Job: the piston of a small double-acting air cylinder, 2,000 a year. It joins the rod and carries a rubber stop on each face.

Sizes in mm, from the piston's front face. The bore is 11.96. The rod's 6.35 end face lies 2.2 ahead, with a 4.18 pilot bore 1.9 deep, then an M4 thread to 7.9 deep. The seal is a 12 × 8 × 1.4 ring. The stops are 10.7 across and 3.5 thick; each has a lip 1.0 thick with a 5.6 hole, opening to 6.5 beyond it. They must stand 1.3 proud of any metal, and their backs are 4.4 apart.

When the rod is stopped going outward, the joint takes up to 710 N in tension. It is assembled from the rear, down the bore, with a 2.5 mm hexagon key at 2 N m. No air may leak from one side to the other, at up to 10 bar.

The joint decides this part. A bolt through the middle would open a leak path, so stud and piston are one piece with a blind hexagon socket in the rear.

At 2 N m an M4 thread gives about 2 / (0.2 × 0.004) = 2,500 N of preload, 3.5 times the 710 N pull, so the joint stays shut. In the 3 mm relief that is 354 MPa of tension. While it is tightened, the thread's share of the torque, about 1.1 N m, adds 207 MPa of shear: √(354² + 3 × 207²) = about 500 MPa together, which calls for 17-4PH stainless, in condition H1150 with its yield of 725 MPa. It is turned from 1/2 in bar, with stud, pilot, front hub, skirt and groove in one chucking so that they run true. The socket is broached.

The skirt is 11.5 across, 0.23 clear of the bore all round, so only the seal touches. Its groove is 8 in diameter and 1.6 wide. Each face has a hub 2.2 long with a 5.6 neck and a 6.3 bead, over which the stop's lip snaps. The 4.15 pilot centres the piston on the rod.

The model, in CadQuery:

```python
"""Piston. Origin: the front face."""

import math
import cadquery as cq

LEAD = 0.3  # chamfer on the skirt's edges and the socket's mouth
DRILL_POINT = 118
SEAL_LEAD_L, SEAL_LEAD_ANGLE = 0.7, 30  # cone on each hub's bead, where the pad's lip goes on
SEAL_LEAD = SEAL_LEAD_L * math.tan(math.radians(SEAL_LEAD_ANGLE))
NICKEL = 0.01
M4 = (4, 0.7, 3.3)
SOCKET_AF = 2.5
PISTON_D, PISTON_L = 11.5, 4.4
PISTON_GROOVE_D, PISTON_GROOVE_W = 8, 1.6
HUB_D, HUB_L, NECK_D, NECK_L = 6.3, 2.2, 5.6, 1.1  # a pad snaps over the hub on each face
STUD_L, STUD_RELIEF_D, STUD_RELIEF_L = 6.8, 3, 1.1  # M4, into the stem: no hole joins the two chambers
STUD_LEAD = (M4[0] - STUD_RELIEF_D) / 2
PILOT_SEAT_D = 4.2
PILOT_D, PILOT_L = PILOT_SEAT_D - 2 * NICKEL - 0.03, 1.5
KEY_DEPTH, KEY_DRILL_D, KEY_DRILL_DEPTH = 2.5, 2.6, 3.3  # socket for the key, which carries the piston in and tightens it


def point_length(d):
    """Height of a twist drill's cone."""
    return d / 2 / math.tan(math.radians(DRILL_POINT / 2))


def turned(outline):
    """A solid of revolution about z, from (radius, z) corners."""
    return cq.Workplane("XZ").polyline(outline).close().revolve(360, (0, 0), (0, 1))


hub = turned([(0, 0), (NECK_D / 2, 0), (NECK_D / 2, NECK_L), (HUB_D / 2, NECK_L), (HUB_D / 2, HUB_L - SEAL_LEAD_L),
              (HUB_D / 2 - SEAL_LEAD, HUB_L), (0, HUB_L)])
root, thread_from = STUD_RELIEF_D / 2, PILOT_L + STUD_RELIEF_L
stud = turned([(0, 0), (PILOT_D / 2, 0), (PILOT_D / 2, -PILOT_L), (root, -PILOT_L), (root, -thread_from),
               (M4[0] / 2, -thread_from), (M4[0] / 2, STUD_LEAD - STUD_L), (root, -STUD_L), (0, -STUD_L)])
key_hole = turned([(0, 0), (KEY_DRILL_D / 2 + LEAD, 0), (KEY_DRILL_D / 2, -LEAD), (KEY_DRILL_D / 2, -KEY_DRILL_DEPTH),
                   (0, -KEY_DRILL_DEPTH - point_length(KEY_DRILL_D))])
groove = (
    cq.Workplane("XY")
    .workplane(offset=PISTON_L / 2)
    .circle(PISTON_D)
    .circle(PISTON_GROOVE_D / 2)
    .extrude(PISTON_GROOVE_W / 2, both=True)
)
socket = (
    cq.Workplane("XY")
    .workplane(offset=PISTON_L + HUB_L)
    .polygon(6, SOCKET_AF / math.cos(math.radians(30)))
    .extrude(-KEY_DEPTH)
)

piston = (
    cq.Workplane("XY")
    .circle(PISTON_D / 2)
    .extrude(PISTON_L)
    .edges("%CIRCLE")
    .chamfer(LEAD)
    .cut(groove)
    # Hubs for the pads, and the stud on the front one
    .union(hub.rotate((0, 0, 0), (1, 0, 0), 180))
    .union(hub.translate((0, 0, PISTON_L)))
    .union(stud.translate((0, 0, -HUB_L)))
    # Hexagon socket in the rear one
    .cut(key_hole.translate((0, 0, PISTON_L + HUB_L)))
    .cut(socket)
)

result = piston
```
